Background: the basket of a hand-cranked spin dryer stands and turns on a fixed steel pin. This part is the bearing between them, and it leaves with the basket whenever that is lifted out.

- Pin: stainless, 8 mm, upright, its end chamfered 0.8 mm. The end must come 27 mm above this part's lower face.
- Seat in the basket's PP hub: a blind bore, 12.1 mm at its mouth (band 0 to −0.1 mm), 30 mm deep, narrowing by 0.6 degrees a side.
- A funnel below the bore guides the pin in.
- The basket's mouth is centred by other means.
- Load: 34 N downward, laundry included.
- Up to 400 rpm, both ways, under water at 50 °C with detergent; no grease.
- It must not fall out of the lifted basket.
- 50,000 a year.

Acetal runs well on steel in water and hardly swells, so the bush is an acetal cup, moulded round one core pin.

The load rests on a pad under the roof, 5 mm across and 0.5 mm high. It lies inside the flat of the pin's end, which is 6.4 mm across, so no edge cuts it: 34 N on 19.6 mm² is 1.7 MPa. A small pad also keeps the friction's lever short.

Only the top 7 mm of the bore are straight, at 8.2 mm. Below that it opens with draft and ends in a flared mouth, so that the pin finds its way in. With one short bearing near the pin's end, the basket can follow whatever centres its mouth.

Outside, the cup is 12.2 mm at its lower end and tapers with the hub. With a band of 0 to +0.1 mm it is always 0.1 to 0.3 mm tight. A 2 mm chamfer at the top starts it in the bore, and the roof is 2.5 mm thick.

The model, in CadQuery:

```python
"""Pivot bush. A cup that runs on the pivot pin; a pad under its roof stands on the pin's end and carries the load."""

from math import radians, tan
import cadquery as cq

WALL, THIN, RIB = 2.5, 2, 1.5
DRAFT = 0.6  # degrees on ribs, bosses and bores
CLOSE = 0.2
PIVOT_D, PIVOT_L = 8, 80  # an ISO 2338 pin
TUB_Z = 28
SUMP_H = 24
BASKET_Z = 49.5
FUNNEL_H = 10
LAND_L, THRUST_D, THRUST_H = 7, 5, 0.5  # the straight part of the pivot bush's bore, and its thrust pad
PIVOT_Z = TUB_Z - SUMP_H + WALL
THRUST_Z = PIVOT_Z + PIVOT_L - BASKET_Z
SOCKET_D, SOCKET_H = PIVOT_D + CLOSE + 2 * THIN, THRUST_Z + THRUST_H + WALL


def lean(height):
    return height * tan(radians(DRAFT))


length, end = SOCKET_H - FUNNEL_H, THRUST_Z - FUNNEL_H
roof, bore = end + THRUST_H, (PIVOT_D + CLOSE) / 2
land = roof - LAND_L

cup = (
    cq.Workplane("XZ")
    .polyline([
        (0, end),
        (THRUST_D / 2, end),
        (THRUST_D / 2 + THRUST_H, roof),
        (bore, roof),
        (bore, land),
        (bore + lean(land - RIB), RIB),
        (SOCKET_D / 2 - 0.5, 0),
        (SOCKET_D / 2, 0),
        (SOCKET_D / 2 - lean(length), length),
        (0, length),
    ])
    .close()
    .revolve(360, (0, 0, 0), (0, 1, 0))
    .faces(">Z")
    .edges()
    .chamfer(THIN)
)

result = cup
```
